Design the piece that closes the back of an air cylinder and hangs it on the host machine's pivot pin. Measure from the rear shoulder of the body, x = 0, with +x toward the pin.

- Pivot: at x = 12.7, crossing the axis, parallel to the air port. A bronze bushing, 1/2 in outside and 5/8 in long, takes the 3/8 in pin.
- The host's cheeks are 16.5 mm apart and rounded 11 mm about the pin.
- Port: 1/8-27 NPT, radial, at x = -7.9.
- Tube end: x = -15.6; bore 38.1 mm, outside 39.7 mm. It is pressed on, then rolled 0.9 mm inward.
- Piston stop: x = -21.1, for a hollow hub 20 mm outside and 15 mm inside. The piston's flange is then at x = -25.4. Air must reach the hub's hollow.
- 1,500 a year, kept light, wiped with damp cloths.
- Worst load: 1,960 N along the axis, at 17.2 bar.

The pin's load and the air's path meet in this head, so the solid metal between them matters. It is turned from 6061-T6 bar from both ends, then the tang is milled and the head is anodised. Aluminium keeps it light and doesn't rust.

The tang is 25.4 mm round with flats 15.9 mm apart. It fits the cheeks with 0.6 mm to spare, and the bushing lies flush. The pin bears with 1,960 / (9.53 × 15.9) = 13 MPa. The shoulder is 12.7 mm from the pin, so the 11 mm cheeks swing clear.

A blind 12 mm passage runs back from the inner face to meet the port. Its drill point stops 6.8 mm short of the bushing's seat.

The 38.16 mm spigot is a press fit in the tube, and its groove's 45° wall catches the rolled lip. A 22 mm pocket, 2.0 mm deep, forms the stop and leaves air room round the hub.

The part in CadQuery (millimetres):

```python
"""Rear head. Origin on the rear shoulder."""

import math
import cadquery as cq

INCH = 25.4
BORE = 3 / 2 * INCH
BODY_D = 25 / 16 * INCH
BODY_L = 4 * INCH  # mounting face to rear shoulder
LEAD_IN = 0.5
EDGE_BREAK = 0.3
DRILL_POINT = 140
PORT_D, PORT_PITCH, PORT_TAPER = 10.15, INCH / 27, 1 / 16  # 1/8-27 NPT (ASME B1.20.1), at its gauge plane
TUBE_X, TUBE_L = 23.5, 62.5
ROLL_DEPTH = 0.9
ROLL_FLAT = 1.0  # floor of the heads' grooves; the wall that the lip hooks behind slopes at 45 degrees
SPIGOT_PRESS = 0.06
SPIGOT_D, SPIGOT_L = BORE + SPIGOT_PRESS, 7.5
SPIGOT_LEAD = 1.2
HEAD_CHAMFER, SEAM_CHAMFER = 1.3, 1.1
POCKET_D, POCKET_DEPTH = 22.0, 2.0  # the piston's hub lands here
REAR_PORT_X = 93.7
PORT_DRILL, PORT_SINK_D, PORT_SINK_L = 8.0, 11.2, 0.5
PORT_GAUGE = PORT_SINK_L  # depth of the gauge plane: the L1 plug stands flush with the foot of the countersink
PORT_TURNS = 8  # under the gauge plane; a stud is hand-tight at 4.4
PORT_THREAD_L = PORT_GAUGE + PORT_TURNS * PORT_PITCH
PORT_DRILL_END = 4.0  # above the axis
TANG_D, TANG_L, TANG_T, TANG_CHAMFER = 1 * INCH, 7 / 8 * INCH, 5 / 8 * INCH, 1.5
PIVOT_X = 1 / 2 * INCH  # from the rear shoulder
PIVOT_BUSH_D = 1 / 2 * INCH
PASSAGE_D, PASSAGE_L = 12.0, 20.5
REAR_HEAD_L = BODY_L - TUBE_X - TUBE_L


def round_piece(outline, plane="XY"):
    """Round piece about the plane's x axis, from (place along the axis, diameter) pairs."""
    return (
        cq.Workplane(plane)
        .polyline([(x, d / 2) for x, d in outline])
        .close()
        .revolve(360, (0, 0, 0), (1, 0, 0))
    )


def spigot_outline(shoulder, way):
    """From a head's outside over the rolling groove to its inner face."""
    steps = [
        (-SEAM_CHAMFER, BODY_D),
        (0, BODY_D - 2 * SEAM_CHAMFER),
        (0, BORE - 2 * ROLL_DEPTH),
        (ROLL_FLAT, BORE - 2 * ROLL_DEPTH),
        (ROLL_FLAT + ROLL_DEPTH, SPIGOT_D),
        (SPIGOT_L - SPIGOT_LEAD, SPIGOT_D),
        (SPIGOT_L, SPIGOT_D - 2 * LEAD_IN),
    ]
    return [(shoulder + way * x, d) for x, d in steps]


def pocket_outline(face, way, bore, depth=POCKET_DEPTH):
    """From a head's inner face over the hub's pocket into its central bore."""
    steps = [
        (0, POCKET_D + 2 * LEAD_IN),
        (LEAD_IN, POCKET_D),
        (depth, POCKET_D),
        (depth, bore + 2 * LEAD_IN),
        (depth + LEAD_IN, bore),
    ]
    return [(face - way * x, d) for x, d in steps]


def port_major(depth):
    """Major diameter of the taper thread, so far under the head's outside."""
    return PORT_D - (depth - PORT_GAUGE) * PORT_TAPER


def port(x):
    """A countersunk port with a taper thread, which opens into a head's central bore."""
    top = BODY_D / 2
    outline = [
        (top, 0),
        (top, PORT_SINK_D),
        (top - PORT_SINK_L, port_major(PORT_SINK_L)),
        (top - PORT_THREAD_L, port_major(PORT_THREAD_L)),
        (top - PORT_THREAD_L, PORT_DRILL),
        (PORT_DRILL_END, PORT_DRILL),
        (PORT_DRILL_END, 0),
    ]
    return round_piece(outline, cq.Plane(origin=(x, 0, 0), xDir=(0, 0, 1), normal=(1, 0, 0)))


def point_length(d):
    return d / 2 / math.tan(math.radians(DRILL_POINT / 2))


face = -REAR_HEAD_L - SPIGOT_L
port_x = REAR_PORT_X - BODY_L
outline = [
    (TANG_L, 0),
    (TANG_L, TANG_D - 2 * TANG_CHAMFER),
    (TANG_L - TANG_CHAMFER, TANG_D),
    (0, TANG_D),
    (0, BODY_D - 2 * HEAD_CHAMFER),
    (-HEAD_CHAMFER, BODY_D),
    *spigot_outline(-REAR_HEAD_L, -1),
    *pocket_outline(face, -1, PASSAGE_D),
    (face + PASSAGE_L, PASSAGE_D),
    (face + PASSAGE_L + point_length(PASSAGE_D), 0),
]
tang_side = cq.Workplane("XY", origin=(TANG_L / 2, 0, TANG_T / 2)).box(
    TANG_L, TANG_D, TANG_D, centered=(True, True, False)
)
head = (
    round_piece(outline)
    .cut(tang_side)
    .cut(tang_side.mirror("XY"))
    .copyWorkplane(cq.Workplane("XY", origin=(PIVOT_X, 0, TANG_T / 2)))
    .cskHole(PIVOT_BUSH_D, PIVOT_BUSH_D + 2 * EDGE_BREAK, 90)
    .cut(port(port_x))
)

result = head
```
